In a robot's elbow, a strain-wave reducer is greased for life, and its front has to be closed round the turning output. Measure from the back of the reducer's flange. The flange is 107 mm across and 6 mm thick, with eight M5 screws on a 96 mm circle. In front of it the case is 86 mm across and ends at 21 mm. The output, 68 mm across, turns at up to 60 rpm and needs a lip seal of 68 x 82 x 7 mm. At 30 mm a turning spindle begins, 76 mm across. Reducer and cap go into the housing together, through a 108 mm bore. One is needed for each robot, 100 a year.

The cap is a plain ring that slips over the reducer's case and holds the seal in front of it. It is turned from thick 6061-T6 tube, which wastes little metal and keeps the elbow light; it carries only its screws' clamping force.

It runs from the flange, at 6 mm, to 29 mm, which leaves 1 mm to the spindle. The bore is 86 mm over the case and steps down to 82 mm for the last 7.5 mm, where the seal is pressed in from the front.

The outside is 106.5 mm, so it passes the 108 mm bore. That leaves 2.5 mm of metal outside the screw holes and 2.25 mm inside them. The reducer's own eight screws, made longer, pass right through the ring, so the cap needs no fasteners of its own. Liquid gasket closes the joint to the case.

The part in build123d (millimetres):

```python
"""A4 seal cap."""

import math
from dataclasses import dataclass, replace
from build123d import *

METRIC = {3: (0.5, 3.4, 6.5, 5.5, 2.5), 4: (0.7, 4.5, 8, 7, 3), 5: (0.8, 5.5, 10, 8.5, 4), 6: (1, 6.6, 11, 10, 5), 8: (1.25, 9, 15, 13, 6),
          10: (1.5, 11, 18, 16, 8), 12: (1.75, 13.5, 20, 18, 10), 16: (2, 17.5, 26, 24, 14), 20: (2.5, 22, 33, 30, 17)}
LEAD = 0.5  # chamfer at the mouth of each seat
SLIP = 0.04  # play of a pilot in its seat
CLOSE = 0.02  # play of the pilots that centre the two splines of axis 4 on each other


@dataclass(frozen=True)
class Hole:
    """Like holes that open on the plane `at`, whose z points out of the metal."""
    at: Plane
    d: float
    depth: float
    points: tuple = ((0, 0),)
    thread: float = 0  # tapped length; d is then the thread's size
    fit: bool = False  # H7, with a lead-in
    through: bool = False
    above: float = 0  # metal that is cleared over the mouth
    fine: float = 0  # pitch of a fine thread
    ramp: float = 0  # width of a 30 degree lead-in for an O-ring

    def pitch(self):
        return self.fine or METRIC[self.d][0]

    def on(self, plane):
        return replace(self, at=Plane(plane.location * self.at.location))

    def reversed(self):
        """A through hole, seen from its other end."""
        return replace(self, at=flipped(self.at.offset(-self.depth)), points=tuple((x, -y) for x, y in self.points), above=0)

    def mouths(self):
        return [self.at.location * Pos(*p) for p in self.points]


@dataclass(frozen=True)
class Bolts:
    """A screwed joint on the plane `at`, whose z points to the heads."""
    at: Plane
    points: tuple
    size: int
    length: int
    grip: float
    sink: float = 0
    head: str = "ISO4762"

    def on(self, plane):
        return replace(self, at=Plane(plane.location * self.at.location))

    def clear(self, grip=None):
        return Hole(self.at.offset(grip or self.grip), METRIC[self.size][1], grip or self.grip, self.points, through=True, above=self.sink)

    def counterbore(self):
        return Hole(self.at.offset(self.grip + self.sink), METRIC[self.size][2], self.sink, self.points)

    def tapped(self, through=0):
        pitch = METRIC[self.size][0]
        thread = math.ceil(self.length - self.grip + 1.5 * pitch)
        return Hole(self.at, self.size, through or thread + 2 * pitch, self.points, through or thread, through=bool(through))

    def seats(self):
        return [self.at.offset(self.grip).location * Pos(*p) for p in self.points]


def polar(radius, angle, centre=(0, 0)):
    return centre[0] + radius * math.cos(math.radians(angle)), centre[1] + radius * math.sin(math.radians(angle))


def ring(circle, count, start=0):
    return tuple(polar(circle / 2, start + 360 * k / count) for k in range(count))


def flipped(plane):
    return Plane(plane.origin, x_dir=plane.x_dir, z_dir=-plane.z_dir)


@dataclass(frozen=True)
class Reducer:
    """z = 0 is the back of the case's flange, and the output faces +z. Pairs are (diameter, z)."""
    flange: tuple
    back: tuple
    front: tuple
    output: tuple
    bore: float
    case_bolts: Bolts
    output_bolts: Bolts
    play: float = SLIP


A4_REDUCER = Reducer((107, 6), (80, -3), (86, 21), (68, 32), 26, Bolts(Plane.XY, ring(96, 8, 22.5), 5, 40, 29), Bolts(Plane.XY.offset(32), ring(44, 8, 22.5), 6, 20, 10), CLOSE)
A4_GEAR_SEAL, A4_CAP_END = (A4_REDUCER.output[0], 82, 7), A4_REDUCER.case_bolts.grip
A4_SEAL_CAP = [(43, 6, -LEAD), (53.25, 6), (53.25, A4_CAP_END, -LEAD), (A4_GEAR_SEAL[1] / 2, A4_CAP_END, -LEAD), (A4_GEAR_SEAL[1] / 2, 21.5), (43, 21.5)]


def runs(points):
    """A closed outline as (start, middle, end) runs; middle is None on a straight. A corner's third value is its radius, or its chamfer if negative."""
    ends = []
    for k, corner in enumerate(points):
        here, size = Vector(*corner[:2]), corner[2] if len(corner) > 2 else 0
        back, on = ((Vector(*points[j % len(points)][:2]) - here).normalized() for j in (k - 1, k + 1))
        half = math.radians(back.get_angle(on)) / 2
        leg = size / math.tan(half) if size > 0 else -size
        middle = here + (back + on).normalized() * size * (1 / math.sin(half) - 1) if size > 0 else None
        ends.append((here + back * leg, middle, here + on * leg))
    joined = [run for a, b in zip(ends, ends[1:] + ends[:1]) for run in (a, (a[2], None, b[0]))]
    return [run for run in joined if (run[0] - run[2]).length > 1e-6]


def outline(points, at=Plane.XY):
    return at * Face(Wire([Edge.make_three_point_arc(a, m, b) if m else Edge.make_line(a, b) for a, m, b in runs(points)]))


def half_section(profile, at):
    return outline(profile, Plane(at.origin, x_dir=at.x_dir, z_dir=-at.y_dir))


def turned(profile, at=Plane.XY, mode=Mode.ADD):
    """Revolves a profile of (radius, z) about a plane's z."""
    return revolve(half_section(profile, at), Axis(at.origin, at.z_dir), mode=mode)


def drill(*holes):
    """Cuts holes; a thread stands at its major diameter, with the tap drill's hole below it."""
    tools = []
    for h in holes:
        r, lead = h.d / 2, h.ramp or LEAD * h.fit
        wall = [(r + lead, h.above), (r + lead, 0), (r, -lead / math.tan(math.radians(30 if h.ramp else 45)))][not h.above:] if lead else [(r, h.above)]
        if 0 < h.thread < h.depth:
            wall += [(r, -h.thread), (r := r - h.pitch() / 2, -h.thread)]
        tool = Solid.revolve(half_section([(0, h.above), *wall, (r, -h.depth), (0, -h.depth)], Plane.XY), 360, Axis.Z)
        tools += [mouth * tool for mouth in h.mouths()]
    add(tools, mode=Mode.SUBTRACT)


def round_part(profile, *holes):
    with BuildPart() as part:
        turned(profile)
        if holes:
            drill(*holes)
    return part.part


A4_CAP_HOLES = replace(A4_REDUCER.case_bolts.clear(), depth=A4_CAP_END - A4_REDUCER.flange[1])

result = round_part(A4_SEAL_CAP, A4_CAP_HOLES)
```
